The outer half of a left arm joint in a worn lifting frame shuts in a 47 mm toothed wheel, guides the piston that locks it, and keeps mortar dust out, 300 times a year. Heights count outward from the face that meets the inner housing: the wheel fills 0 to 6.4 mm and its 12 mm journal runs above it in a flanged bush (14 × 7 mm, flange 20 mm); the piston, 10 mm wide and 6.35 mm thick, slides along the arm, and a thumb slide must reach it from outside; an M8 plunger enters 16 mm along. Four M4 screws pass through 10 mm to each side, 30 and 41 mm along; below the wheel a rope's eye sweeps a 25.5 mm radius above a lever at 5.7 mm depth, its rope leaving to one side, and a tooth pushes the piston sideways with 1.7 kN while the journal takes up to 3.4 kN. The lever's hub is 46 mm across, and the inner housing's floor, 52 mm across, lies at 16.3 mm depth.

Lengths along the arm count from the wheel's axis. Two 4 mm dowels stand in the inner housing 21 mm to each side, 39 mm along. On the rope's side, 26 mm out, the spring box takes an M4 screw 36 mm along at 8.1 mm height, and on elbows another 16.5 mm behind the axis at 9.8 mm. The box's idler turns 32 mm out and 21 mm along; its hub is 15 mm across and reaches 2.1 mm above the joint face. Four M2.5 screws on a 15.3 mm radius hold a disc on the outer face.

Guiding the piston settles the layout. Its channel, 10.1 mm wide, is cut straight into the tail for about 21 mm, so 1.7 kN presses the wall with 13 MPa on average and a few times that at the mouth. Milled 7075-T6 takes this.

The wheel turns in a 49 mm chamber under a plate 7.85 mm thick, which gives the bush its seat and the M8 plunger its thread. The bush sees at most 3.4 kN / 84 mm² = 40 MPa.

A skirt 1.2 mm thick hangs 5.3 mm below the joint face. It clears the rope's eye by 1.5 mm and the lever by 0.4 mm, and it is left open only where the rope leaves. But it stands 4 mm outside the lever's hub, and through that ring mortar dust would reach the rope and the teeth. More would come in where the rope leaves, through a gap 16.3 mm high between the joint face and the inner housing's floor. So a brush strip is glued round the outside of the skirt, and it runs on above the rope's opening as far as the spring box. Its backing is 4 mm high and ends 2 mm below the joint face on the skirt, and level with the joint face above the opening. It is only 1 mm thick, because the shoulder's lever passes within 1.4 mm of the skirt there. The bristles are 18 mm long and set to lean in on the inner housing's rim, which is at most √(16.3² + 2.7²) = 16.5 mm away; the lever's arm and the rope part them as they pass. A little fine dust can still get in beside the arm and the rope, so the chamber is wiped out whenever the cover is off. Pockets under the plate leave a 2 mm skin. The tail screws are countersunk to keep the outer face smooth, and a slot above the piston lets a thumb slide reach it. The two countersinks 41 mm along reach 45.5 mm, so the outer face's rim has a chamfer of only 0.5 mm: one of 2.5 mm would end the face at 43.5 mm, and the heads would overhang it by up to 2 mm.

The model, in OpenSCAD:

```openscad
/* Joint cover left. z = 0 is its outer face, and z points outward; the face that meets the inner housing lies at -15.3. y runs along the arm from the wheel's axis, x to the rope's side. */

$fn = 180;
eps = 0.01;

// M4
PITCH = 0.7;
CORE = 3.3;
CLEAR = 4.5;
SUNK_HEAD = 2.24;  // ISO 10642: head over thread
LEAD = 0.3;
FLANGE = 1;
END_PLAY = 0.1;
STOP_PIN = 4;
TIGHT = 0.02;
HUB_R = 26;
CHAMBER_R = 24.5;
TAIL_Y = [25, 46];
SPLIT_Z = -15.3;
COVER_DOWEL = [21, 39];
TAIL_SCREWS = [for (s = [-1, 1], y = [30, 41]) [s * 10, y]];
DISC_SCREW_R = 15.3;
JOINT_BUSH = 14;  // the joint rocks in two PTFE-lined bushes, at 40 MPa under springs and lock together
LEVER_Z = [-31, -21];
ROPE_Z = -18.2;
RATCHET_T = 6.35;
WHEEL_TOP = SPLIT_Z + RATCHET_T;
OUTER_SEAT = WHEEL_TOP + END_PLAY + FLANGE;
EYE_ROOM = 27;  // 1.5 clear of the eye
SKIRT_R = 28.2;
PARK_R = 16;
PARK_THREAD = 8;
PISTON_W = 10;
PISTON_STROKE = 2.3;
RELEASE_Y = 35;
RELEASE_STEM = 6;
LOST_MOTION = 2.4;
IDLER_AT = [32, 21];
IDLER_HUB = 7.5;
NEEDLE_W = 10;  // drawn cup HK 0810, 3.9 kN static; it carries 2.3 kN
BOX_SCREW = [36, 11];
LUG_SCREW = [-16.5, -5.5];

skirt = LEVER_Z[1] + 0.4;
edge = 0.5;  // the tail screws' heads leave no room for more

function polar(r, angle) = r * [cos(angle), sin(angle)];

// An arc's points, without its last
function arc(r, a0, a1, at = [0, 0], n = 36) =
    [for (i = [0 : n - 1]) at + polar(r, a0 + (a1 - a0) * i / n)];

// An outline drawn taut round [u, v, radius]
module around(circles) {
    hull()
        for (c = circles)
            translate([c[0], c[1]]) circle(c[2]);
}

module slab(low, high) {
    translate([0, 0, low]) linear_extrude(high - low) children();
}

// Holes go down from z = 0
module hole(d, depth, lead = 0) {
    translate([0, 0, -depth]) cylinder(d = d, h = depth + eps);
    if (lead > 0)
        translate([0, 0, -lead])
            cylinder(r1 = d / 2, r2 = d / 2 + lead + eps, h = lead + eps);
}

// A blind thread, with its core hole two pitches deeper.
module tapped(d, depth) {
    hole(d, depth);
    hole(CORE, depth + 2 * PITCH);
}

module countersunk(d, depth) {
    hole(CLEAR, depth, (SUNK_HEAD * d - CLEAR) / 2);
}

module curved_slot(r, a0, a1, wide) {
    half = wide / 2;
    polygon(concat(
        arc(r + half, a0, a1),
        arc(half, a1, a1 + 180, polar(r, a1)),
        arc(r - half, a1, a0),
        arc(half, a0 + 180, a0 + 360, polar(r, a0))
    ));
}

module cover_body() {
    hull()
        for (c = [[0, 0, HUB_R], [HUB_R - 4, -17.5, 4],
                  [HUB_R - 3, TAIL_Y[1] - 3, 3], [3 - HUB_R, TAIL_Y[1] - 3, 3]])
            translate([c[0], c[1], 0]) {
                translate([0, 0, skirt]) cylinder(r = c[2], h = -skirt - edge);
                translate([0, 0, -edge]) cylinder(r1 = c[2], r2 = c[2] - edge, h = edge);
            }
}

// The brush strip is glued round this skirt
module skirt_outline() {
    hull() {
        // only the lower left of the round bounds the skirt
        intersection() {
            circle(SKIRT_R);
            translate([-SKIRT_R - 1, -SKIRT_R - 1])
                square([SKIRT_R + 16, SKIRT_R + 11]);
        }
        around([[HUB_R - 4, -17.5, 4], [HUB_R - 4, 20, 4], [4 - HUB_R, 20, 4]]);
    }
}

difference() {
    union() {
        cover_body();
        slab(skirt, SPLIT_Z + 2) skirt_outline();
    }

    // tail and rope's way
    slab(skirt - eps, SPLIT_Z)
        polygon([[-30, TAIL_Y[0] - 0.1], [0, TAIL_Y[0] - 0.1], [0, -11],
                 [30, -11], [30, 50], [-30, 50]]);
    slab(skirt - eps, OUTER_SEAT) circle(CHAMBER_R);
    slab(skirt - eps, SPLIT_Z) circle(EYE_ROOM);

    // lightening pockets
    slab(SPLIT_Z - eps, -2) {
        for (a = [0, 180, 270])
            curved_slot(16.5, a - 10, a + 10, 10.5);
        around([[-19, 29.2, 4], [-19, 31, 4]]);
    }

    // piston's way
    slab(skirt - eps, WHEEL_TOP + 0.1)
        translate([-PISTON_W / 2 - 0.05, 0]) square([PISTON_W + 0.1, 50]);

    // Clears the idler's hub
    slab(ROPE_Z - NEEDLE_W / 2 - 0.5, ROPE_Z + NEEDLE_W / 2 + 0.5)
        translate(IDLER_AT) circle(IDLER_HUB + 0.6);

    // joint's bush
    translate([0, 0, OUTER_SEAT]) rotate([180, 0, 0])
        hole(JOINT_BUSH, -OUTER_SEAT + eps, LEAD);

    translate([0, PARK_R, 0]) hole(PARK_THREAD, -OUTER_SEAT + eps);

    // release stem's slot
    slab(WHEEL_TOP, eps)
        around([for (y = [-PISTON_STROKE, LOST_MOTION])
            [0, RELEASE_Y + y, RELEASE_STEM / 2 + 0.3]]);

    for (p = TAIL_SCREWS)
        translate([p[0], p[1], 0]) countersunk(4, 20);

    for (k = [0 : 3])
        rotate([0, 0, 45 + 90 * k]) translate([DISC_SCREW_R, 0, 0]) hole(2.5, 8);

    translate([HUB_R, BOX_SCREW[0], ROPE_Z + BOX_SCREW[1]]) rotate([0, 90, 0])
        tapped(4, 9);
    translate([HUB_R, LUG_SCREW[0], LUG_SCREW[1]]) rotate([0, 90, 0])
        tapped(4, 7);

    for (s = [-1, 1])
        translate([s * COVER_DOWEL[0], COVER_DOWEL[1], SPLIT_Z]) rotate([180, 0, 0])
            hole(STOP_PIN + TIGHT, 4.5, LEAD);
}
```
